- Supports one corner of a removable battery deck in a drone.
- Datum: the line where the deck's underside meets the face of an upright 2 mm bulkhead.
- The deck's M4 screw comes down 6.35 mm out from the bulkhead, midway along the part. It is undone whenever the electronics below need service, with no access for a spanner underneath.
- Two M3 screws come through the bulkhead from its far side, 10 mm below the deck and 7 mm to each side of the M4.
- Load: 70 N downward in a hard landing, and steady vibration.
- 160 a year.

Two faces at right angles and three threads are all that is needed, so I saw it from 15 × 15 × 3 mm angle, 24 mm long, and tap it in a jig. Bending or milling would add work for the same shape.

It is aluminium 6061-T6 because the M4 is undone for service and a thread in plastic would wear. In 3 mm the M4 has about four turns and the M3s six. No loose nut can fall into the electronics.

The load is small: 70 N at 6.35 mm is 0.44 N m. Even if all of it reached the flange at the M4 hole, 20 mm wide and 3 mm thick, that would be 15 MPa. The 24 mm length leaves 5 mm from each M3's centre to the end.

The model, in build123d:

```python
"""Deck ledge. A length of angle along Z, its corner at the origin. X runs out from the bulkhead, Y down from the deck's underside."""

from build123d import *

BOND = 0.15  # glue line
BULKHEAD_T = 2
LEDGE = 15
LEDGE_T = 3
LEDGE_L = 24
LEDGE_SCREW = (7, 10)
DECK_SCREW_X = 83
PIVOT_X = 127
BRACKET_IN = -33
WELL_WALL = 2
WELL_PLAY = 0.5
BULKHEAD_X = PIVOT_X + BRACKET_IN - WELL_PLAY - WELL_WALL - BOND - BULKHEAD_T

with BuildPart() as ledge:
    with BuildSketch():
        Polygon((0, 0), (LEDGE, 0), (LEDGE, LEDGE_T), (LEDGE_T, LEDGE_T), (LEDGE_T, LEDGE), (0, LEDGE), align=None)
    extrude(amount=LEDGE_L / 2, both=True)
    with Locations((BULKHEAD_X - DECK_SCREW_X, 0, 0)):
        Cylinder(2, 10, rotation=(90, 0, 0), mode=Mode.SUBTRACT)
    with Locations(*((0, LEDGE_SCREW[1], s * LEDGE_SCREW[0]) for s in (1, -1))):
        Cylinder(1.5, 10, rotation=(0, 90, 0), mode=Mode.SUBTRACT)

result = ledge.part
```
